Design the button that passes a fingertip's push through the rear wall of a pet robot to a small switch on its circuit board. The user finds it by feel under an open zip.

Datum: the switch plunger's tip at rest; distances run outward along the push, in mm.
- Plunger: 1.7 wide, 0.9 high, travel 0.2. Its centre is 0.9 below the axis of the hole in the wall.
- Wall: inner face at 3.5 near the hole, outer face at 5.4, save for a bead along the upper shell's edge, 3 high, that stands out to 5.7; hole 10.5 across, split across its middle between two shells that close round the button.
- It must not fall out or rattle far: 0.5 of outward float at most.
- Push: up to 10 N.
- Dry indoor use, 20,000 a year.

Because the hole is split, the button can simply be trapped: it is laid in one shell and the other closes over it. A flange 12.5 mm across can't pass the 10.5 mm hole, and it stops 0.5 mm short of the wall, which is the float allowed. No clip or glue is needed.

The whole shape is turned about one axis, so it fits at any angle. That is why the stem is 2.8 mm thick. The plunger lies 0.9 mm off the axis, and the stem's end still covers most of it whichever way the button sits. At 10 N the stem carries 10 / 6.2 mm² = 1.6 MPa in compression. The plunger pushes back off the axis, which adds bending of 10 × 0.9 / 2.16 mm³ = 4.2 MPa. The sum of 5.8 MPa is far below the 40 MPa or so at which ABS yields.

The cap is 10 mm across, with 0.25 mm of play all round, and ends 0.3 mm proud of the wall with a rounded edge, easy to find by touch. Only beside the upper shell's bead is it about level. It is moulded in ABS. A ring-shaped hollow round the stem leaves a 1.8 mm face and a rim of about 1.3 mm, so most of the face stays flat. In its middle the stem, 3 mm thick at its root, may draw a shallow dimple, which does no harm under the zip.

CAD program (build123d, mm):

```python
"""Power button. Z runs outward from the flange's inner face; the plunger's tip at rest lies at z = -1.8.
BUTTON_Y and SWITCH_Y are places along the robot."""

from build123d import *

BUTTON_D = 10
BUTTON_FLANGE_D = 12.5
BUTTON_FLANGE_T = 1.2
BUTTON_L = 3.9
BUTTON_Y = 106.1
BUTTON_STEM_D = 2.8
SWITCH_Y, SWITCH_SIZE, PLUNGER = 102.2, (3.5, 2.9, 1.35), (1.7, 0.65, 0.9)  # Panasonic EVQP7A

stem = BUTTON_Y - SWITCH_Y - SWITCH_SIZE[1] / 2 - PLUNGER[1]
with BuildPart() as button:
    with BuildSketch(Plane.XZ):
        with BuildLine():
            Polyline((0, -stem), (BUTTON_STEM_D / 2, -stem), (BUTTON_STEM_D / 2 + 0.1, BUTTON_L - 1.8), (BUTTON_D / 2 - 1.4, BUTTON_L - 1.8), (BUTTON_D / 2 - 1.3, 0), (BUTTON_FLANGE_D / 2, 0), (BUTTON_FLANGE_D / 2, BUTTON_FLANGE_T), (BUTTON_D / 2, BUTTON_FLANGE_T), (BUTTON_D / 2 - 0.1, BUTTON_L), (0, BUTTON_L), close=True)
        make_face()
    revolve(axis=Axis.Z)
    fillet(button.edges().group_by(Axis.Z)[-1], 0.6)

result = button.part
```
